Two people lift this outdoor robot into a car, one at each end. Design the grip at the nose.

The nose is an upright flat face 171 mm wide and 26 mm high. It has two 9 mm holes, 140 mm apart and level, centred across the face and 11 mm below its top edge; M8 bolts come through them from behind. The front person's share is 190 N straight up. A gloved hand has to go round the grip without touching the face. To keep the robot short, nothing may stand out more than 60 mm. An antenna lead will be tied to the grip, so there should be no sharp edges along it.

The grip gets wet, scratched and splashed with paint. We need 200 a year.

One bent tube does it: stainless 304, 20 mm outside with a 2 mm wall, bent on a mandrel and powder coated black. Where the coat is scratched the metal still does not rust. The round section suits both the hand and the tied lead.

The legs stand on the bolts, 140 mm apart. Their outer sides are 160 mm apart and stay on the flat face, with 1 mm to spare above them. The grip's centre line is 42 mm out, which leaves 32 mm behind it for gloved fingers and puts its front at 52 mm. Behind the middle of the grip, the antenna lead's 4 mm and the 5 mm head of its tie would leave only 23 mm, too little for a gloved finger. So the lead's designer is asked to bring the lead down past the outer side of one leg and tie it there, with the tie slantwise over the crossing. Each leg has 22 mm of straight tube for this, and the 32 mm behind the grip then stay free. Bends of 20 mm radius on the centre line leave 100 mm of straight grip, a hand's width.

Strength is ample. 190 N × 42 mm, shared by two legs, is 4 N m each on 464 mm³, or 9 MPa. The open tube ends leave room for threaded inserts, welded in to take the bolts.

CAD program (build123d, mm):

```python
"""Front handle."""

from build123d import *

CUT = Mode.SUBTRACT
FORE = (1, 0, 0)
HANDLE_D = 20
HANDLE_WALL = 2
HANDLE_R = 20
HANDLE_REACH = {"rear": 50, "front": 42}
HANDLE_Y = {"rear": 131, "front": 70}
end = "front"

y, reach = HANDLE_Y[end], HANDLE_REACH[end]
with BuildPart() as tube:
    with BuildLine() as path:
        FilletPolyline((0, -y), (reach, -y), (reach, y), (0, y), radius=HANDLE_R)
    with BuildSketch(Plane((0, -y, 0), z_dir=FORE)):
        Circle(HANDLE_D / 2)
        Circle(HANDLE_D / 2 - HANDLE_WALL, mode=CUT)
    sweep(path=path.line)

result = tube.part
```
